On the left of a drone's camera head, a flat arm holds the pitch motor, and three leads run along it into the motor's hollow shaft. They need a cover against rain and twigs. Distances are from the crossing of the head's axes.

- The arm's outer face is 35 mm out. Round the shaft it is a disc 38 mm across; from there it runs to the rear, 20 mm high.
- Two M2 threads in it stand 24.5 mm behind, 6 mm above and below the axis.
- The leads, up to 1.3 mm thick, bulge to about 38 mm out between the shaft and a slot 19 mm behind.
- The motor sits in a round recess of the head, 27.5 mm in radius, whose rim lies 29 mm out. Its lower gap should be screened too.
- In that gap a stop pin on the head sweeps a radius of 24.5 mm, out to 33.5 mm.
- Nothing may reach beyond 45 mm out.
- 300 a year.

The hard part is the gap under the motor: only 3 mm lie between the sweeping pin and the head's recess, and a fixed screen must fit between them.

I give the cover a saddle there, 1.2 mm thick, with a bore of 50.6 mm and an outside of 53. The pin passes 0.8 mm inside it, and the head turns 1.0 mm outside. Three ribs on the saddle's front stand 0.5 mm proud, and within the recess they would leave the head only 0.5 mm. Play at the screws can take 0.3 mm of that and the print's tolerance another 0.3, so a rib could rub on the head. The ribs therefore start 30 mm out, 1 mm clear of the recess's rim. The cover's position now matters, so its screw holes are 2.2 mm, close round M2. They let it tilt by 0.2 mm in 12, which lifts the saddle by 24.5 × 0.2 / 12 = 0.4 mm. Holes of 2.4 mm would double that and let it rise onto the pin.

Over the shaft lies a round lid, 44 mm across and 1.5 thick, whose outer face is 44 mm out. The leads bend beneath it. A tapering tail follows the arm to the rear, with a 4 mm wide channel for them.

The lid's rim has to keep rain and twigs out. If it ended 39.5 mm out, it would leave a slot of 4.5 mm to the arm, open above and in front, right over the leads and the shaft. So it reaches in to 35.2 mm out all the way round, 0.2 mm from the arm's face, and only the channel for the leads passes through it. At the bottom its inside lies 2.5 mm below the edge of the arm's disc, so water in the lid runs out into the saddle.

The saddle would hold water, so it has a 2 mm drain near its lowest point.

Thin curved walls on two levels, 300 times a year, suit powder-printed PA12.

The model, in OpenSCAD:

```openscad
// Pitch cover. A round lid over the yoke and its cable, with a ribbed saddle under the motor and a tail along the arm.

$fn = 180;
eps = 0.01;

RECESS_X = 13.5;
FLANGE_T = 3;
PITCH_MOTOR = [40, 15.5];
YOKE_X = RECESS_X + FLANGE_T + PITCH_MOTOR[1];
YOKE_Y = 48;
YOKE_T = 3;
YOKE_CORNER = 15;
YOKE_HALF = 10;
COVER_X = 44;
COVER_SCREWS_Y = [[24.5, 6], [24.5, -6]];
SADDLE_BORE = 50.6;
COVER_HOLE = 2.2;  // close holes keep the saddle clear of the pitch stop pin
LID_CHAMFER = 0.6;

YOKE_BEND = YOKE_T;
YOKE_SETBACK = YOKE_BEND * tan(22.5);
YOKE_FIRST = YOKE_Y - YOKE_CORNER - YOKE_SETBACK;  // where the pitch end stops being flat

inner = YOKE_X + YOKE_T;

function polar(r, degrees) = [r * cos(degrees), r * sin(degrees)];

// A rod along x, with its centre at (y, z)
module rod_x(d, start, end, at = [0, 0]) {
    translate([start, at[0], at[1]])
        rotate([0, 90, 0])
            cylinder(d = d, h = end - start);
}

module drain() {
    translate([33, 0, 0])
        rotate([258 - 90, 0, 0])
            children();
}

module saddle() {
    difference() {
        union() {
            difference() {
                rod_x(53, 27, COVER_X - 2.5);
                rod_x(SADDLE_BORE, 27 - eps, COVER_X - 4);
                translate([20, -30, -YOKE_HALF - 0.4])
                    cube([30, 60, 30 + YOKE_HALF + 0.4]);
            }
            // ribs, clear of the recess's rim
            for (a = [212, 220, 228])
                rod_x(1.6, 30, COVER_X - 2.5, polar(26.2, a));
            drain() translate([0, 0, 25.5]) cylinder(d = 4.6, h = 2.3);
        }
        drain() translate([0, 0, 24]) cylinder(d = 2, h = 4);
    }
}

// the lid's rim reaches in to the arm
module lid() {
    hull() {
        rod_x(44, inner + 0.2, COVER_X - LID_CHAMFER, [0, -3.5]);
        rod_x(44 - 2 * LID_CHAMFER, inner + 0.2, COVER_X, [0, -3.5]);
    }
}

module tail() {
    translate([0, 0, -YOKE_HALF - 1.5])
        linear_extrude(2 * YOKE_HALF + 1.5)
            polygon([
                [inner, 16],
                [COVER_X - 2.5, 16],
                [COVER_X - 2.5, 24],
                [inner + 2, YOKE_FIRST + 1],
                [inner, YOKE_FIRST + 1]
            ]);
}

module cable_channel() {
    translate([0, 0, -2])
        linear_extrude(4)
            polygon([
                [inner - eps, 10],
                [COVER_X - 4, 10],
                [COVER_X - 4, 23],
                [inner, YOKE_FIRST],
                [inner - eps, YOKE_FIRST]
            ]);
}

difference() {
    union() {
        saddle();
        lid();
        tail();
    }
    rod_x(36, inner - eps, COVER_X - 1.5, [0, -3.5]);
    cable_channel();
    for (spot = COVER_SCREWS_Y) {
        rod_x(COVER_HOLE, inner - eps, COVER_X, spot);
        rod_x(4.4, inner + 3.5, COVER_X, spot);
    }
}
```
